On the tilting head of a welding robot's wrist, this case closes one side: it holds the outboard bearing of the tilt axis and houses three spur gears in grease. Measured from the tilt axis towards the tool, and outward from the head's flat side face, it meets a 60 × 78 × 10 ball bearing at 0 mm (0 to 10 mm out), a 12 mm idler pin at 57 mm, and a 48 mm sleeve at 114 mm that stands 14 mm out; gears of 46, 76 and 46 mm outside diameter turn on these three centres, 16 to 32 mm out, under a separate cover, and an M8 gauge cartridge sits 94 mm behind the axis with its seat 14 mm out. The head has four M8 threads for the case, 16 mm deep, at 104 and 130 mm and 36 mm to either side of the line through the three centres. The idler pushes its pin with up to 1.65 kN, while a reducer in the opposite cheek carries the tool's tilting moment; 400 cases a year are needed, for a shop with weld spatter.

The case needs three accurate centres in one light body that hangs at the end of the arm, so it is an A356 sand casting with both faces, the gear room and the seats of bearing and sleeve milled.

It is 36 mm deep. The back wall is 14 mm thick, which gives the idler pin its full length of reamed hole and covers the sleeve's projection. The bearing sits in a tight 78 mm bore against a shoulder 2.5 mm wide and 4 mm thick.

The gear room is three overlapping round pockets of 96, 84 and 54 mm, 22 mm deep. The idler and the far gear have 4 mm of room all round.

Four M8 screws hold the case to the head near the sleeve. Their heads lie in 10 mm deep counterbores, below the cover's face. Seven M5 threads, 12 mm deep, take the cover. Two of them flank the far gear, at 117 mm and 45 mm to either side, where 5.8 mm of metal parts them from the counterbores. With the other five alone no screw would lie beyond 76 mm, though the gear room runs on to 141 mm, so nothing would press the cover down round the far gear and grease could creep out there. The cover's designer is asked for two holes to match, 5.5 mm wide, with 10 mm counterbores that leave 6 mm under the heads. A 14 mm thick lug reaches back for the gauge cartridge, whose seat stays as cast.

The part in CadQuery (millimetres):

```python
"""Side case. The origin is the wrist centre, on the tilt axis and 86 mm inside the head's flat side face; X points to the tool, -Y outward."""

import math
import cadquery as cq


def facing(normal, x_dir):
    return lambda x=0, y=0: cq.Plane((x, y, 0), x_dir, normal)


LEFT, RIGHT = facing((0, 1, 0), (1, 0, 0)), facing((0, -1, 0), (1, 0, 0))
MIDDLE = ((0, 0),)


def polar(r, angle):
    return r * math.cos(math.radians(angle)), r * math.sin(math.radians(angle))


def grid(xs, ys):
    return tuple((x, y) for x in xs for y in ys)


PITCH = {3: 0.5, 4: 0.7, 5: 0.8, 6: 1, 8: 1.25, 10: 1.5, 12: 1.75, 16: 2, 24: 3}
CLEAR = {3: 3.4, 4: 4.5, 5: 5.5, 6: 6.6, 8: 9, 10: 11, 12: 13.5, 16: 17.5, 24: 26}
DRAFT = 1.5
STOCK = 3  # on the machined faces of castings
TIGHT = 0.012  # on a bearing's journal, and off its seat
CUTTER_R = 10  # corners of oblong faces
B6812_OUTSIDE, B6812_WIDTH = 78, 10  # ball bearing 6812-2RS, 60 x 78 x 10
CARTRIDGE_THREAD, CARTRIDGE_STUD = 8, 11
GAUGE_LUG_T = 14
GAUGE_LUG_W = 26

SIDE_Y = 86
SIDE_FLOOR = 100
SIDE_RIM = 122
A5_GAUGE_R = 94
SIDE_CARTRIDGE = RIGHT(-A5_GAUGE_R, -SIDE_Y - GAUGE_LUG_T)
GEAR_MODULE, TRANSFER_TEETH, IDLER_TEETH = 2, 21, 36
IDLER_X = GEAR_MODULE * (TRANSFER_TEETH + IDLER_TEETH) / 2
CROSS_X = 2 * IDLER_X
SLEEVE_D = 48
IDLER_PIN_D = 12
SIDE_R, SIDE_END, SIDE_ROOMS = 73, (150, 54), ((0, 96), (IDLER_X, 84), (CROSS_X, 54))
SIDE_SCREWS = grid((CROSS_X - 10, CROSS_X + 16), (-36, 36))
SIDE_COVER_SCREWS = ((-58, 0), *grid((-8,), (-58, 58)), *grid((76,), (-47, 47)), *grid((117,), (-45, 45)))  # the last two flank the far gear


def turned(plane, outside, spots=MIDDLE):
    """A body of revolution about the plane's normal, at each of the spots."""
    corners = [(0, outside[0][1]), *((d / 2, z) for d, z in outside), (0, outside[-1][1])]
    body = cq.Workplane("XZ").polyline(list(dict.fromkeys(corners))).close().revolve(360, (0, 0, 0), (0, 1, 0)).val()
    return cq.Workplane(plane).pushPoints(spots).eachpoint(lambda place: body.moved(place), True)


def pocket(plane, d, depth, draft=2 * DRAFT):
    """A cast pocket: d across at its floor on the plane, with a blunted corner."""
    return turned(plane, ((d - 6, 0), (d, 3), (d + 2 * depth * math.tan(math.radians(draft)), depth)))


def pad(plane, length, width, height, r=12, draft=2 * DRAFT):
    """An oblong cast boss."""
    grow = height * math.tan(math.radians(draft))
    foot = cq.Sketch().rect(length + 2 * grow, width + 2 * grow).vertices().fillet(r + grow)
    top = cq.Sketch().rect(length, width).vertices().fillet(r)
    return (
        cq.Workplane(plane)
        .workplane(offset=-height)
        .placeSketch(foot, top.moved(cq.Location(cq.Vector(0, 0, height))))
        .loft(ruled=True)
    )


def flat(plane, length, width, depth):
    """The room above an oblong machined face."""
    return cq.Workplane(plane).rect(length, width).extrude(depth).edges("|Y").fillet(CUTTER_R)


def seat(plane, d, depth, lead=0):
    """The room above a round machined face; lead: lead-in chamfer."""
    if lead:
        return turned(plane, ((d, 0), (d, depth - lead), (d + 2 * lead + 0.2, depth + 0.1)))
    return turned(plane, ((d, 0), (d, depth)))


def tap_drill(d, depth, kind):
    """Diameter and depth of the hole drilled before a tap or a reamer."""
    if kind == "tap":
        return round(d - PITCH[d] + 0.01, 1), depth + 2 * PITCH[d]
    return d - 0.2, depth


def holes(plane, spots, d, depth, kind):
    """A pattern of holes; kind: jig (drilled under a jig), tap, ream or sink (flat floor)."""
    profile = [(d, -depth), (d, 0.5)]
    if kind in ("tap", "ream"):
        drill_d, drill_depth = tap_drill(d, depth, kind)
        profile = [(drill_d, -drill_depth), (drill_d, -depth), *profile]
    if kind != "sink":
        profile = [(0, profile[0][1] - 0.3 * profile[0][0]), *profile]
    return turned(plane, profile, spots)


def tapped(plane, spots, d, length, grip):
    """The threads, from the plane down, for screws that pass through grip."""
    return holes(plane, spots, d, math.ceil(length - grip + 1.5 * PITCH[d]), "tap")


def cartridge_hole(plane):
    return holes(plane, MIDDLE, CARTRIDGE_THREAD, CARTRIDGE_STUD + 2, "tap")


def side_outline(y, less=0):
    """The teardrop of the side case, y to the right of the wrist centre."""
    start, middle, end = [polar(SIDE_R - less, a) for a in (82, 180, -82)]
    x, z = SIDE_END[0] - less, SIDE_END[1] - less
    slope = math.atan2(start[1] - z, x - start[0])
    setback = (22 - less) * math.tan((math.pi / 2 - slope) / 2)  # from the corner to the ends of its rounding
    dx, dz = setback * math.cos(slope), setback * math.sin(slope)
    return (
        cq.Workplane(RIGHT(y=-y))
        .moveTo(*start)
        .threePointArc(middle, end)
        .lineTo(x - dx, -z - dz)
        .tangentArcPoint((x, setback - z), relative=False)
        .lineTo(x, z - setback)
        .tangentArcPoint((x - dx, z + dz), relative=False)
        .close()
        .val()
    )


def side_case_pattern():
    case = cq.Workplane(obj=cq.Solid.makeLoft([side_outline(SIDE_Y - STOCK), side_outline(SIDE_RIM + STOCK, 1.2)]))
    case = case.union(pad(RIGHT(GAUGE_LUG_W / 2 - A5_GAUGE_R, -SIDE_Y - GAUGE_LUG_T), 2 * GAUGE_LUG_W, GAUGE_LUG_W, GAUGE_LUG_T + STOCK))  # the gauge lug
    for x, d in SIDE_ROOMS:
        case = case.cut(pocket(RIGHT(x, -SIDE_FLOOR - STOCK), d - 8, 30))
    return case


SIDE_CASE_CUTS = [
    flat(LEFT(22, -SIDE_Y), 272, 160, STOCK + 1),
    seat(LEFT(0, -SIDE_Y - B6812_WIDTH), B6812_OUTSIDE - TIGHT, B6812_WIDTH, 0.5),
    seat(LEFT(0, -SIDE_FLOOR - 4), 73, 8),
    seat(LEFT(CROSS_X, -SIDE_FLOOR - 4), SLEEVE_D, SIDE_FLOOR + 4 - SIDE_Y, 0.5),
    holes(LEFT(IDLER_X, -SIDE_Y), MIDDLE, IDLER_PIN_D, SIDE_FLOOR + 2 - SIDE_Y, "ream"),
    flat(RIGHT(38, -SIDE_RIM), 240, 160, STOCK + 1),
    *(seat(RIGHT(x, -SIDE_FLOOR), d, SIDE_RIM - SIDE_FLOOR) for x, d in SIDE_ROOMS),
    holes(RIGHT(0, -SIDE_RIM), SIDE_SCREWS, CLEAR[8], SIDE_RIM + 1 - SIDE_Y, "jig"),
    holes(RIGHT(0, -SIDE_RIM), SIDE_SCREWS, 15, 10, "sink"),
    tapped(RIGHT(0, -SIDE_RIM), SIDE_COVER_SCREWS, 5, 16, 6),
    cartridge_hole(SIDE_CARTRIDGE),
]

case = side_case_pattern()
for cut in SIDE_CASE_CUTS:
    case = case.cut(cut)

result = case
```
